- In an underwater robot's slide-in rack, this floor carries four battery packs and three circuit boards. Dry; one a year.
- Datum: hull axis; x port, z up, y aft from the nose's base.
- Six M3 posts, tops at z 9: x ±69, y 79, 245, 440.
- Ends: front disc at y 58, stern cap at y 475, M4 at (±22, z 26).
- Must pass a 190 mm round bore.
- Packs: 149 mm wide together, y 88 to 238, 1.7 kg, tied down at y 116 (25 mm strap) and 185 (4 mm tie). End stops: M3 at x ±30.5 and ±44.5, y 81.2 and 244.8.
- Boards, centre and M3 holes about it: (-42, 326): (-16, ±65), (35, ±65), (-20, -8); (46, 294): (±36, ±30); (44, 392): (±31, ±41).
- Radio at (-60, 414), M3 at x ±14; stop sensor at (83, 150), M3 at y ±5.
- Leads cross at (8, 250), (46, 337.5), (14, 448) and (-81.5, 387).

Boards and packs need a wide, flat floor with many holes, and both ends need a face to screw against. A 3 mm sheet of 5052, laser-cut with a tab bent up at each end, gives all of it in one piece.

It is 180 mm wide. The upper corners lie √(90² + 12²) = 90.8 mm from the axis, so they pass the 95 mm radius with 4 mm to spare.

Three millimetres allow six turns of M3 thread, so boards and stops screw straight into the sheet and no nuts are needed underneath, where the lower units are in the way.

Leads go through windows with 5 mm corners, not round the edge, where the bore would catch them as the rack slides. The corners let a rubber edging strip follow. Narrow slots beside the packs guide strap and tie, and keep them from creeping lengthwise.

The part in FreeCAD (millimetres):

```python
"""Top deck. x and y are the brief's; z = 0 is the deck's underside, 9 mm above the hull's axis."""

import math

import FreeCAD as App
import Part
from FreeCAD import Vector

HULL_L = 490
FLOOR_T = 15
DECK_T, DECK_BEND = 3, 4
TOP_DECK_W = 180
DISC_AT, DISC_T = 50, 8  # the rack's front bearing in the bow ring
DECK_FROM, DECK_TO = DISC_AT + DISC_T, HULL_L - FLOOR_T
TAB_W, TAB_H, TAB_HOLE_X, TAB_HOLE_H = 70, 22, 22, 14  # bent ends of the decks
POSTS = [(x, station) for station in (79, 245, 440) for x in (-69, 69)]
PACK_W = 74
PACK_L = 150
PACK_TO = 238
TOP_PACK_X = 37.5
STOP_L = 12
STOP_PITCH = 14
PACK_TIES = {"tie": (185, 4, 1.2), "strap": (116, 25, 1.2)}  # station, width, thickness
UNITS = {"computer": ((-41, 169), (64, 86, 48)), "inertial": ((-44, 286), (42, 56, 38)), "compass": ((-46, 108), (50, 28, 51)),
         "radio": ((-60, 414), (44, 26, 10)), "gps": ((0, 233), (34, 34, 12)), "stop": ((83, 150), (12, 26, 12))}  # middle; width, length, height
UNIT_HOLE_IN = 8  # their M3 holes lie this far inside their sides
WINDOWS, WINDOW_SIZE = ((8, 250), (46, 337.5), (14, 448)), (28, 16)  # leads pass through the top deck, never round its edge
FEED_WINDOW, FEED_WINDOW_SIZE = (-81.5, 387), (11, 22)  # for the drivers' three leads, so that they clear the stern ring
WINDOW_CORNER = 5
POWER_AT = (-42, 326)
BATTERY_AT = (46, 294)
CONTROL_AT = (44, 392)
POWER = {"size": (80, 140), "holes": [*((x, y) for x in (-16, 35) for y in (-65, 65)), (-20, -8)]}
BATTERY = {"size": (80, 68), "holes": [(x, y) for x in (-36, 36) for y in (-30, 30)]}
CONTROL = {"size": (70, 90), "holes": [(x, y) for x in (-31, 31) for y in (-41, 41)]}
METRIC = {3: (0.5, 3.4, 5.5, 2.5), 4: (0.7, 4.5, 7, 3), 5: (0.8, 5.5, 8.5, 4), 6: (1, 6.6, 10, 5), 8: (1.25, 9, 13, 6)}
SINK_D = 6.72


def countersunk(depth):
    """A hole for an M3 countersunk screw, up from z = 0."""
    r = METRIC[3][1] / 2
    sink = SINK_D / 2 - r
    cone = Part.makeCone(SINK_D / 2, r, sink)
    return cone.fuse(Part.makeCylinder(r, depth - sink, Vector(0, 0, sink)))


def unit_holes(name):
    """Where a bought unit is screwed down, about its own middle."""
    x = UNITS[name][1][0] / 2 - UNIT_HOLE_IN
    y = UNITS[name][1][1] / 2 - UNIT_HOLE_IN
    others = {"computer": [(u, v) for u in (-x, x) for v in (-y, y)], "compass": [(-x / 2, 0), (x / 2, 0)], "stop": [(0, -y), (0, y)]}
    return others.get(name, [(-x, 0), (x, 0)])


def shifted(points, by):
    return [(x + by[0], y + by[1]) for x, y in points]


TOP_UNITS = ("radio", "stop")
FENCE_PLAY = 0.8
FORE_STOP_AT, AFT_STOP_AT = PACK_TO - PACK_L - FENCE_PLAY - STOP_L / 2, PACK_TO + FENCE_PLAY + STOP_L / 2
STOP_PLACES = [(x, station) for station in (FORE_STOP_AT, AFT_STOP_AT) for x in (-TOP_PACK_X, TOP_PACK_X)]
STOP_BORES = [(-STOP_PITCH / 2, 0), (STOP_PITCH / 2, 0)]
STOP_HOLES = [p for at in STOP_PLACES for p in shifted(STOP_BORES, at)]
TOP_SUNK = [p for name in TOP_UNITS for p in shifted(unit_holes(name), UNITS[name][0])]
TOP_TAPPED = [*shifted(POWER["holes"], POWER_AT), *shifted(BATTERY["holes"], BATTERY_AT), *shifted(CONTROL["holes"], CONTROL_AT), *STOP_HOLES]
BEND_OUT = DECK_BEND + DECK_T
STACK_X = TOP_PACK_X + PACK_W / 2


def deck_plate(width):
    """The flat of a deck between its two bends."""
    fore, aft = DECK_FROM + BEND_OUT, DECK_TO - BEND_OUT
    half = [(TAB_W / 2, fore), (TAB_W / 2, fore + 6), (width / 2, fore + 6), (width / 2, aft - 20), (TAB_W / 2, aft - 6), (TAB_W / 2, aft)]
    points = [Vector(x, y, 0) for x, y in half] + [Vector(-x, y, 0) for x, y in reversed(half)]
    plate = Part.Face(Part.makePolygon(points + points[:1])).extrude(Vector(0, 0, DECK_T))
    corners = [e for e in plate.Edges
               if abs(abs(e.CenterOfMass.x) - width / 2) < 0.01 and abs(e.CenterOfMass.y - fore - 6) < 0.01]
    return plate.makeFillet(5, corners)


def opening(at, size):
    """A rectangular cutter through the deck, about its middle."""
    return Part.makeBox(size[0], size[1], DECK_T, Vector(at[0] - size[0] / 2, at[1] - size[1] / 2, 0))


def window(at, size):
    """An opening with rounded corners."""
    box = opening(at, size)
    return box.makeFillet(WINDOW_CORNER, [e for e in box.Edges if e.BoundBox.ZLength > DECK_T / 2])


def deck_tab():
    """A bent end: it starts at y = 0, on a sheet whose middle is z = 0, and turns up."""
    top = DECK_T / 2
    bend_z = top + DECK_BEND
    c = math.sqrt(0.5)

    def point(y, z):
        return Vector(-TAB_W / 2, y, z)

    profile = Part.Wire([
        Part.Arc(point(0, -top), point(BEND_OUT * c, bend_z - BEND_OUT * c), point(BEND_OUT, bend_z)).toShape(),
        Part.LineSegment(point(BEND_OUT, bend_z), point(BEND_OUT, top + TAB_H)).toShape(),
        Part.LineSegment(point(BEND_OUT, top + TAB_H), point(DECK_BEND, top + TAB_H)).toShape(),
        Part.LineSegment(point(DECK_BEND, top + TAB_H), point(DECK_BEND, bend_z)).toShape(),
        Part.Arc(point(DECK_BEND, bend_z), point(DECK_BEND * c, bend_z - DECK_BEND * c), point(0, top)).toShape(),
        Part.LineSegment(point(0, top), point(0, -top)).toShape(),
    ])
    tab = Part.Face(profile).extrude(Vector(TAB_W, 0, 0))
    holes = [Part.makeCylinder(METRIC[4][1] / 2, BEND_OUT, Vector(x, 0, top + TAB_HOLE_H), Vector(0, 1, 0))
             for x in (-TAB_HOLE_X, TAB_HOLE_X)]
    return tab.cut(holes)


cutters = [window(at, WINDOW_SIZE) for at in WINDOWS]
cutters.append(window(FEED_WINDOW, FEED_WINDOW_SIZE))
for station, width, _ in PACK_TIES.values():
    for x in (-STACK_X - 1.6, STACK_X + 1.6):
        cutters.append(opening((x, station), (3.2, width + 1)))
for x, y in POSTS:
    cutters.append(Part.makeCylinder(METRIC[3][1] / 2, DECK_T, Vector(x, y, 0)))
for x, y in TOP_SUNK:
    cutters.append(countersunk(DECK_T).translated(Vector(x, y, 0)))
for x, y in TOP_TAPPED:
    cutters.append(Part.makeCylinder(3 / 2, DECK_T, Vector(x, y, 0)))

sheet = deck_plate(TOP_DECK_W).cut(cutters)
fore_tab = deck_tab().rotated(Vector(0, 0, 0), Vector(0, 0, 1), 180).translated(Vector(0, DECK_FROM + BEND_OUT, DECK_T / 2))
aft_tab = deck_tab().translated(Vector(0, DECK_TO - BEND_OUT, DECK_T / 2))

result = sheet.multiFuse([fore_tab, aft_tab]).removeSplitter()
Part.show(result)
```
